A drone's rotor spar, a 28 mm square tube, lies in an open seat and needs something to hold it down. Datum is the centre of the spar's top face, with y along the spar. The seat's walls stand on both sides of the spar, 0.5 mm lower than its top, and have M4 threads at x = ±18, y = ±8 mm. In a hard roll the spar lifts with 570 N.

A small navigation light, 20 mm across, stands on top at the centre. Its 3.8 mm stem, with the lead inside, goes down into the spar. The bodywork's slot is 26.6 mm wide in y. The place is exposed to salt spray. Make 20 a year.

This is a flat clamp plate, so I cut it by laser from 6061-T6 and drill the holes in a jig. It measures 44 x 26 mm with 3 mm corner radii, which takes in all four threads and stays inside the slot.

Thickness is 4.76 mm. Taking the whole 570 N at mid-span between screws 36 mm apart gives 570 x 36 / 4 = 5,130 N mm. The section through the centre hole is 21.5 x 4.76² / 6 = 81 mm³, so the stress is 63 MPa, well under the alloy's yield of about 275 MPa. The rest is there for the screws' own clamping load, since the plate bridges the 0.5 mm gap at each wall.

All five holes are 4.5 mm: four for the M4 screws and one for the light's stem. Tumbling takes off the burrs. The plate stays bare, as 6061 stands salt spray fairly well.

CAD program (CadQuery, mm):

```python
"""Root cap."""

import cadquery as cq

CLEAR = {3: 3.4, 4: 4.5, 5: 5.5, 6: 6.6, 8: 9}  # clearance holes, ISO 273 medium
SPAR = 28
TEE_W = 26
POST_T = 8
ROOT_CAP_T = 4.76
ROOT_SCREW_Y = 8
BOTH = (1, -1)

ROOT_SCREWS = [(s * (SPAR + POST_T) / 2, t * ROOT_SCREW_Y) for s in BOTH for t in BOTH]

result = (
    cq.Workplane("XY")
    .box(SPAR + 2 * POST_T, TEE_W, ROOT_CAP_T, centered=(True, True, False))
    .edges("|Z")
    .fillet(3)
    .faces(">Z")
    .workplane(origin=(0, 0, ROOT_CAP_T))
    .pushPoints([(0, 0), *ROOT_SCREWS])
    .hole(CLEAR[4])
)
```
